- Carries the rubber tyre that moves a toy robot's foot over smooth floors.
- Datum: the foot's middle plane, x away from the gears.
- Axle: 2 mm knurled steel, ending at x = 9.5. Wheel and axle turn together, at up to 100 mN·m.
- The axle's bearing boss, 5.4 mm across, ends at x = 4.2.
- The tyre reaches the floor through a slot in the sole, from x = 1.3 to 8.2.
- Tyre as moulded: bore 17.5 mm, outside 22 mm, width 6 mm. It should be stretched by about 5% and measure 22.8 mm in place.
- Load: up to 28 N, when a child leans back on the robot's head.
- An eccentric wheel would make the toy hobble.
- Needed: 120,000 a year.

The bearing boss reaches into the slot's width, so a plain disc would have to hang outside it and bend the axle more. I make the wheel a cup instead.

Its web, 1.6 mm thick, is on the outer side, and the rim reaches back over the boss from x = 7.6 to 1.6. The tyre's middle, x = 4.6, then lies only 0.4 mm beyond the boss's end.

The rim is 18.4 mm across, which stretches the tyre by 5%, and 6 mm wide like the tyre. In the slot it leaves 0.3 mm on one side and 0.6 mm on the other.

The hub, about 5 mm across, runs from x = 4.3 to 9.5. Its inner end clears the boss by 0.1 mm. The 1.92 mm bore grips the knurl over nearly all of that length, with a small lead-in for pressing.

Acetal is moulded through the hub's free end, so the melt spreads evenly and the rim comes out round.

CAD program (CadQuery, mm):

```python
"""Drive wheel, about its axle. Here x runs toward the gears, so the brief's x has the opposite sign."""

import cadquery as cq

THIN = 1.6
PIN_PRESS = 1.92
WHEEL_RIM = 18.4
WHEEL_X = (-7.6, -1.6)

(outer, inner), r = WHEEL_X, WHEEL_RIM / 2
wheel = (
    cq.Workplane("XY")
    .polyline([(outer - 1.9, PIN_PRESS / 2), (outer - 1.9, 2.5), (outer, 2.6), (outer, r), (inner, r), (inner, r - 1.3), (outer + THIN, r - 1.4),
               (outer + THIN, 2.6), (-4.3, 2.5), (-4.3, PIN_PRESS / 2 + 0.3), (-4.6, PIN_PRESS / 2)])
    .close()
    .revolve(360, (0, 0, 0), (1, 0, 0))
)

result = wheel
```
